Two corrugated conduits of 24 mm run side by side, 24.2 mm between centres, along a trough in a robot's arm. A flat steel plate closes the trough, its inner face 26 mm above the trough's floor; the trough is 52 mm wide at the plate and 51 mm wide 10 mm further in. At each end of the plate the conduits leave in free loops that flex with every move. A part on the plate must hold them there, so that neither loop borrows length from the other. It may take up 25 mm along the conduits. Yearly need: 3,000.

The conduits lie on the trough's floor, which leaves 2 mm between them and the plate. I fill that gap with 2.6 mm of nitrile rubber. Closing the plate squeezes it by 0.6 mm and grips both conduits without a strap.

The saddle is 51 mm wide, 20 long and 10 high, with two round grooves of 24 mm. The rib between them and the lips outside are about 2 mm thick at the top, and they keep the conduits side by side. Its sides draft by 2°, which follows the narrowing trough.

The flat back is glued to the plate, so plate and saddles go on as one. The mould parts at that back, and the open grooves need no slides.

CAD program (CadQuery, mm):

```python
"""Conduit saddle. Its back lies on y = 0, against the cable plate."""

import cadquery as cq

CONDUIT_D = 24
TROUGH_Y = -133
ARM_PLATE_Y = -159
SADDLE_L, SADDLE_GRIP = 20, 0.6  # rubber saddles under both ends of the cable plate squeeze the conduits by this much

depth = TROUGH_Y - ARM_PLATE_Y - CONDUIT_D / 2

outline = cq.Sketch().rect(SADDLE_L, 2 * CONDUIT_D + 3).vertices().fillet(2)
saddle = (
    cq.Workplane("ZX", origin=(0, 0, SADDLE_L / 2))
    .placeSketch(outline)
    .extrude(depth - 4, taper=2)
)

conduits = (
    cq.Workplane("XY", origin=(0, 0, -1))
    .pushPoints([(way * (CONDUIT_D / 2 + 0.1), depth + SADDLE_GRIP) for way in (-1, 1)])
    .circle(CONDUIT_D / 2)
    .extrude(SADDLE_L + 2)
)

result = saddle.cut(conduits)
```
